- This link joins a robot's upper arm to its rolling forearm and houses both joints' motors.
- Datum: where the elbow axis (y) crosses the forearm axis (z).
- Elbow gear: ring seated on y 78, 60 mm pilot, twelve M4 on 102 mm. Peak 178 N m. The upper arm's face passes at y 76, with a 140 mm bore in it round the gear.
- Elbow motor: 60 mm square, axis at z -71, reaching to y -75.5. Its plate seats at y 40.85, with M4 at x ±37, z -42 and -62.
- Roll gear: hub seated on z 96, 75 mm pilot, twelve M3 on 62 mm, screwed from behind. Peak 60 N m. Its ring turns in a 105 × 7 seal; the forearm starts at z 122.
- Roll motor: 40 mm square, axis at x -37.2, reaching back to z -29. It hangs on two M4 posts at x -28, y ±29, from z 86.
- Zeros: a 10 mm gauge pin lies in a notch of both links. Toward the upper arm it is at x 80.5, z 0, with the elbow at 90°; toward the forearm at x 54.6, y -31.5, with the roll at 0°.
- Splashed with drink; 600 needed yearly.

Two gears at right angles need true seats in one piece, with room for two motors between them. A sand casting in A356 gives that hollow shape at this volume. It is cast on its side on one core and milled from four sides.

The skin flows from a round back to a round front, with 6 mm walls. The metal goes where the gears pull: the elbow gear's wall is 14 mm thick and the roll gear's is 10 mm. The screws are lightly loaded. 178 N m at 51 mm radius is 0.29 kN for each of twelve M4.

A long opening at y -70 lets motors and belts in. A 90 mm round one at the back gives a straight way to the roll gear's screws. Both have flat rims with tapped holes for sealed covers. Four cast posts inside carry the elbow motor's plate.

CAD program (CadQuery, mm):

```python
"""Elbow."""

import math
import cadquery as cq


def polar(r, angle):
    return r * math.cos(math.radians(angle)), r * math.sin(math.radians(angle))


def both(*points):
    """The points and their mirror images in the first coordinate."""
    return [(side * a, b) for a, b in points for side in (1, -1)]


STOCK = 2.5
DRAFT = 1.5
LEAD = 0.5
CAST_WALL = 8
THIN_WALL = 6
J4_FACE, J4_WALL = 96, 86
J3_SEAM = 74
J3_BARREL = 79
SMALL_MOUTH = 90
J3_FACE, J3_WALL = 78, 64
J3_PLATE = 40.85  # the seat of the motor's plate
J3_FEET = both((37, -42), (37, -62))
ELBOW_BACK, J4_SEAM, ROUND = -117, 120, 0.552
ELBOW_ROWS = [  # z, x from and to, y from and to, fullness
    (ELBOW_BACK, -60, 60, -60, 60, ROUND), (-90, -73, 73, -72, 69, 0.66), (-50, -80, 80, -77, 72, 0.7), (0, -82, 82, -77, 72, 0.7),
    (45, -76, 74, -72, 68, 0.64), (90, -66, 66, -64, 63, 0.57), (J4_SEAM, -61, 61, -61, 61, ROUND)]
ELBOW_RIM, ELBOW_MOUTH = -70, 53.5
COVER_R, COVER_SPAN = 63, 50
COVER_LOW = polar(58.3, -30)
COVER_SCREWS = both(polar(58.3, 40), (COVER_LOW[0], COVER_LOW[1] - COVER_SPAN))


def oval(z, x0, x1, y0, y1, full):
    """A link's section: an ellipse at a fullness of 0.552, nearly square at 1."""
    quarters = ((x1, y1, 1), (x0, y1, -1), (x0, y0, 1), (x1, y0, -1))
    return cq.Wire.assembleEdges([
        cq.Edge.makeBezier([cq.Vector(*p) for p in [(x, 0, z), (x, full * y, z), (full * x, y, z), (0, y, z)][::way]])
        for x, y, way in quarters])


def row_at(rows, z):
    """The row at z, on curves that pass through the given rows without overshoot."""
    rates = [[(v - u) / (b[0] - a[0]) for u, v in zip(a, b)] for a, b in zip(rows, rows[1:])]
    slopes = [rates[0], *([2 * p * q / (p + q) if p * q > 0 else 0 for p, q in zip(a, b)] for a, b in zip(rates, rates[1:])), rates[-1]]
    k = max(i for i in range(len(rows) - 1) if rows[i][0] <= z)
    h = rows[k + 1][0] - rows[k][0]
    t = (z - rows[k][0]) / h
    return [(1 + 2 * t) * (1 - t) ** 2 * a + t * (1 - t) ** 2 * h * p + t * t * (3 - 2 * t) * b + t * t * (t - 1) * h * q
            for a, b, p, q in zip(rows[k], rows[k + 1], slopes[k], slopes[k + 1])]


def flowing(rows, start, end, wall=0, step=18):
    """A loft through the rows, inset by a wall."""
    count = round((end - start) / step)
    sections = []
    for k in range(count + 1):
        z, x0, x1, y0, y1, full = row_at(rows, start + (end - start) * k / count)
        sections.append(oval(z, x0 + wall, x1 - wall, y0 + wall, y1 - wall, full))
    return cq.Workplane(obj=cq.Solid.makeLoft(sections))


def elbow_track(r, y):
    """A slot's outline at a level y, from a centre at the origin to one at z = -COVER_SPAN."""
    c = r * math.sqrt(0.5)
    low = -COVER_SPAN
    return (
        cq.Workplane("XZ", origin=(0, y, 0))
        .moveTo(r, 0)
        .threePointArc((c, c), (0, r))
        .threePointArc((-c, c), (-r, 0))
        .lineTo(-r, low)
        .threePointArc((-c, low - c), (0, low - r))
        .threePointArc((c, low - c), (r, low))
        .close()
    )


def sunk(places, *profile):
    """Tools turned through (radius, z), at the points of a workplane that faces out of the work."""
    tool = cq.Workplane("XZ").polyline([(0, 0), *profile]).close().revolve(360, (0, 0, 0), (0, 1, 0)).val()
    return places.eachpoint(lambda place: tool.moved(place), True)


def seat(place, d, depth):
    """A bore with a lead at its mouth."""
    r = d / 2
    return sunk(place, (r + LEAD, 0), (r, -LEAD), (r, -depth), (0, -depth))


def tapped(places, depth, d=4, pitch=0.7):
    """Blind tapped holes, with the drill running on below the thread."""
    core, deep = d - pitch, depth + 3 * pitch
    return sunk(places, (d / 2, 0), (d / 2, -depth), (core / 2, -depth), (core / 2, -deep), (0, -deep - 0.182 * core))


# skin
barrel = (
    cq.Workplane("XY")
    .polyline([(0, 0), (J3_BARREL, 0), (J3_BARREL - 1.5, J3_SEAM), (58, J3_SEAM), (57.5, J3_FACE), (0, J3_FACE)])
    .close()
    .revolve(360, (0, 0, 0), (0, 1, 0))
)
cover_r = COVER_R + 1.3
cover_boss = cq.Solid.makeLoft(
    [elbow_track(cover_r, -20).val(), elbow_track(cover_r - 70 * math.tan(math.radians(DRAFT)), -90).val()], True)

skin = (
    flowing(ELBOW_ROWS, ELBOW_BACK, J4_SEAM)
    .union(barrel)
    .edges(cq.selectors.BoxSelector((-81, 5, -81), (81, 73, 81), boundingbox=True))
    .fillet(5)
)
skin = (
    skin.union(cq.Workplane(obj=cover_boss))
    .edges(cq.selectors.BoxSelector((-70, -80, -116), (70, -30, 100), boundingbox=True))
    .fillet(3)
    .cut(cq.Workplane("XZ", origin=(0, ELBOW_RIM, 0)).rect(400, 400).extrude(50))
)

# room
room = (
    flowing(ELBOW_ROWS, ELBOW_BACK + 13, J4_WALL - STOCK, THIN_WALL)
    .union(cq.Workplane("XZ").circle(J3_BARREL - CAST_WALL).extrude(-J3_WALL))
    .intersect(cq.Workplane("XZ", origin=(0, J3_WALL, 0)).rect(400, 400).extrude(J3_WALL - ELBOW_RIM - 13))
    .union(elbow_track(ELBOW_MOUTH, -20).extrude(-20 - ELBOW_RIM))
    .union(cq.Workplane("XY", origin=(0, 0, ELBOW_BACK)).circle(SMALL_MOUTH / 2).extrude(-90 - ELBOW_BACK))
    .union(cq.Workplane("XY", origin=(0, 0, 70)).circle(24.5).extrude(J4_FACE + 3 - 70))
    .union(
        cq.Workplane("XY", origin=(0, 0, J4_FACE + 3))
        .circle(50)
        .extrude(J4_SEAM - J4_FACE - 3)
        .faces("<Z")
        .edges()
        .fillet(3)
    )
)
for x, z in J3_FEET:
    start = J3_PLATE - STOCK
    post = cq.Solid.makeCone(13 / 2, 16 / 2, 70 - start, cq.Vector(x, start, z), cq.Vector(0, 1, 0))
    room = room.cut(cq.Workplane(obj=post))

elbow = skin.cut(room)

# J4 seal seat, gear pilot, pulley passage and screw seat
elbow = (
    elbow.cut(seat(cq.Workplane("XY", origin=(0, 0, J4_SEAM)), 105, 7.5))
    .cut(seat(cq.Workplane("XY", origin=(0, 0, J4_FACE + 3)), 75, 3))
    .cut(cq.Workplane("XY", origin=(0, 0, J4_FACE)).circle(54 / 2).extrude(J4_WALL - 3 - J4_FACE))
    .cut(cq.Workplane("XY", origin=(0, 0, J4_WALL - STOCK)).circle(95 / 2).extrude(STOCK))
)

# J4 hub screws and motor posts
elbow = (
    elbow.cut(
        cq.Workplane("XY", origin=(0, 0, J4_FACE))
        .polarArray(62 / 2, 15, 360, 12)
        .circle(3.4 / 2)
        .extrude(J4_WALL - STOCK - J4_FACE)
    )
    .cut(
        cq.Workplane("XY", origin=(0, 0, J4_FACE + 3))
        .pushPoints([(-28, 29), (-28, -29)])
        .circle(4 / 2)
        .extrude(J4_WALL - J4_FACE - 3)
    )
)

# zero notches
elbow = (
    elbow.cut(cq.Workplane("XY", origin=(*polar(63, -30), J4_SEAM)).circle(10 / 2).extrude(-6))
    .cut(cq.Workplane("ZX", origin=(80.5, J3_SEAM, 0)).circle(10 / 2).extrude(-6))
)

# J3 gear pilot and ring screws
elbow = (
    elbow.cut(seat(cq.Workplane("ZX", origin=(0, J3_FACE, 0)), 60, J3_FACE - J3_WALL + 1))
    .cut(tapped(cq.Workplane("ZX", origin=(0, J3_FACE, 0)).polarArray(102 / 2, 15, 360, 12), 13))
)

# J3 motor seat and plate
elbow = (
    elbow.cut(
        cq.Workplane("XZ", origin=(0, J3_PLATE, 0))
        .center(0, -44)
        .rect(98, 78)
        .extrude(STOCK)
        .edges("|Y")
        .fillet(32)
    )
    .cut(tapped(cq.Workplane("XZ", origin=(0, J3_PLATE, 0)).pushPoints(J3_FEET), 10.5))
)

# cover screws and cap screws
elbow = (
    elbow.cut(tapped(cq.Workplane("XZ", origin=(0, ELBOW_RIM, 0)).pushPoints(COVER_SCREWS), 8.5))
    .cut(tapped(cq.Workplane("YX", origin=(0, 0, ELBOW_BACK)).polarArray(102 / 2, 0, 360, 3), 8.5))
)

result = elbow
```
